A handling arm keeps its encoder counts alive with three lithium packs inside its base. This part beds one pack on a flat steel plate, so that it neither rattles nor creeps.

- Pack: 54 mm long, 20 mm wide, 20 mm high.
- The three packs lie side by side at 20 mm pitch, so nothing may stick out sideways.
- A rigid strap crosses the middle 24 mm of each pack. Its underside is 24 mm above the plate and must press the pack down.
- The pack's leads leave one end, centred 19 mm above the plate.
- There is 7 mm free beyond each end of the pack.
- The packs are changed every few years; the bed stays, glued to the plate.
- Quantity: 1,200 a year.

The strap leaves 24 - 20 = 4 mm under the pack. A 6 mm bed of foam is squeezed there by a third, which keeps the pack pressed down without tight tolerances on strap or pack.

The strap can't stop the pack from sliding lengthwise, so the foam also rises at both ends. The piece is 66 mm long, with a 54 mm notch that leaves a 6 mm wall at each end. The walls stand 16 mm high, below the leads at 19 mm.

Seen from the side this is one flat U-shaped outline. It is cut straight through 20 mm foam sheet, and the sheet's thickness gives the pack's pitch. No second operation is needed.

CAD program (CadQuery, mm):

```python
"""Battery pad. The plate's face is y = 0, and +y leads away from it; x runs along the pack, and z through the foam sheet."""

import cadquery as cq

BATTERY = (54, 20, 20)
BATTERY_PAD = (66, 16, BATTERY[1])
BATTERY_BED = 6

foam = cq.Workplane("XY").box(*BATTERY_PAD, centered=(True, False, False))
battery = (
    cq.Workplane("XY", origin=(0, BATTERY_BED, 0))
    .box(*BATTERY, centered=(True, False, False))
)

result = foam.cut(battery)
```
